In a small air gripper a flat steel yoke end, 2 mm thick and 9 mm wide, lifts the heel of each finger through a roller. The roller turns on a 3.18 mm hardened pin. Measured from the pin's axis, the finger's pocket is 4.6 mm wide, its roof and inner wall are 3.7 mm away, and the heel's underside lies 2.5 mm below; the roller must stand clear of that underside through a 20° swing. It carries up to 66 N and rolls about 0.25 mm to and fro, 180 times a minute, greased once for life. We need 40,000 a year.

A diameter of 6.5 mm puts the tread 0.75 mm below the heel and leaves 0.45 mm to the pocket's roof. The length of 4 mm leaves 0.3 mm at each end.

The load falls on much the same short strip of tread, so hardness matters most. Over the 3.6 mm between the edge chamfers, 66 N gives 18 N/mm and a contact pressure of about 450 MPa on the flat yoke. Hardened 100Cr6 carries that.

The ring is turned from bar and its 3.3 mm bore reamed before hardening. The bore has 0.12 mm of play on the pin, enough to leave it unground; only the tread is ground. Chamfers of 0.2 mm keep sharp edges off the yoke and the pocket.

The model, in build123d:

```python
"""Heel roller."""

from build123d import *

SMALL_EDGE = 0.2
HEEL_ROLLER_D, HEEL_ROLLER_BORE, HEEL_ROLLER_L = 6.5, 3.3, 4
ON_BASE = (Align.CENTER, Align.CENTER, Align.MIN)


def round_step(d, z, length, mode=Mode.ADD):
    """A diameter on the z axis, from z upward."""
    with Locations((0, 0, z)):
        Cylinder(d / 2, length, align=ON_BASE, mode=mode)


def rims(part, d, *heights):
    """The circular edges of diameter d at these heights."""
    return [e for e in part.edges().filter_by(GeomType.CIRCLE)
            if abs(2 * e.radius - d) < 1e-4 and any(abs(e.arc_center.Z - z) < 1e-4 for z in heights)]


d = HEEL_ROLLER_D
bore = HEEL_ROLLER_BORE
length = HEEL_ROLLER_L

with BuildPart() as ring:
    round_step(d, 0, length)
    round_step(bore, 0, length, Mode.SUBTRACT)
    chamfer(rims(ring, d, 0, length) + rims(ring, bore, length), SMALL_EDGE)

result = ring.part
```
